- One of a pair that holds a 1.2 kg safety scanner, hanging head down, to a robot's wall.
- Datum: the scanner's axis in its scan plane; x forward, z up.
- Scanner housing: 102 mm wide, which may vary a little; flat back at x -55; starts at z 20. M5 threads in each side at x -32, z 40 and 100.
- Wall: flat face at x -63, with level slots for M5 at y ±11, z 32 and 108. The screws come from behind the wall.
- Cables leave the scanner's back at y 0, z 59 and 81, through a wall window 26 mm wide and 50 mm high, centred at z 70.
- Nothing may enter the scan plane.
- Jolts: 30 N on each bracket.
- 2,000 a year.

One U-shaped bracket would have to match the housing's width exactly. Two separate angles can close on it instead. Each back leaf ends 2 mm from the middle, so 4 mm stay open between the pair, and the wall's slots let both move and tilt until the scanner is level.

Each angle is bent from 3 mm aluminium 5052. A jolt of 30 N at the axis, 60 mm ahead of the back leaf, gives 1.8 N m on a 96 mm tall section, or 13 MPa.

The back leaf leaves 5 mm behind the housing. It has two 6.4 mm holes for press-in M5 nuts, because the screws come from behind and nobody can hold a nut in that gap. Its inner edge is cut back around the cable window. The side leaf has 6 mm holes for the scanner's screws. The lower edge is at z 22, above the start of the housing and out of the beams.

The model, in build123d:

```python
"""Scanner bracket. An angle round one rear edge of the scanner; the origin is where the scanner's axis meets the scan plane."""

from build123d import *

WINDOW_R = 8
SHEET_T = 3  # inside radius = thickness
SCANNER_W = 102
SCANNER_BACK = 55
SCANNER_GAP, SCANNER_SCREW_X, SCANNER_SCREW_Z = 5, -32, (40, 100)  # heights above the scan plane
SCANNER_FIX_Z, SCANNER_PLUG_Z, SCANNER_WINDOW = (32, 108), (81, 59), (26, 50)
SCANNER_FIX_Y = 11
BRACKET_GAP = 4
CLINCH = {4: (5.4, 7.9), 5: (6.4, 8.7)}  # shank, body
CUT = Mode.SUBTRACT
Z = Vector(0, 0, 1)


def circles(points, d):
    with BuildSketch() as sketch:
        with Locations(*points):
            Circle(d / 2)
    return sketch.sketch


def bent_section(line, t, radius=None):
    """Section of a sheet that lies to the left of the line; the inside radius is one thickness unless given."""
    line, radius = [Vector(p) for p in line], radius or t
    ways = [(b - a).normalized() for a, b in zip(line, line[1:])]
    pairs = list(zip([ways[0], *ways], [*ways, ways[-1]]))
    other = [p + Z.cross(a + b) * (t / (1 + a.dot(b))) for p, (a, b) in zip(line, pairs)]
    with BuildSketch() as section:
        Polygon(*line, *reversed(other), align=None)
        for p, q, (a, b) in list(zip(line, other, pairs))[1:-1]:
            outside, inside = (p, q) if a.cross(b).Z > 0 else (q, p)
            fillet(section.vertices().sort_by_distance(inside)[0], radius)
            fillet(section.vertices().sort_by_distance(outside)[0], radius + t)
    return section.sketch


back, cheek, tip = -SCANNER_BACK - SCANNER_GAP - SHEET_T, SCANNER_W / 2 + SHEET_T, SCANNER_SCREW_X + 11
low, high = SCANNER_FIX_Z[0] - 10, SCANNER_FIX_Z[1] + 10
with BuildPart() as part:
    extrude(Plane.XY.offset(low) * bent_section([(tip, cheek), (back, cheek), (back, BRACKET_GAP / 2)], SHEET_T), high - low)
    with BuildSketch(Plane.YZ.offset(back)):
        with Locations((0, sum(SCANNER_PLUG_Z) / 2)):
            RectangleRounded(*SCANNER_WINDOW, WINDOW_R)
        with Locations(*[(SCANNER_FIX_Y, z) for z in SCANNER_FIX_Z]):
            Circle(CLINCH[5][0] / 2)
    extrude(amount=SHEET_T, mode=CUT)
    extrude(Plane.XZ * circles([(SCANNER_SCREW_X, z) for z in SCANNER_SCREW_Z], 6), cheek, both=True, mode=CUT)

result = part.part
```
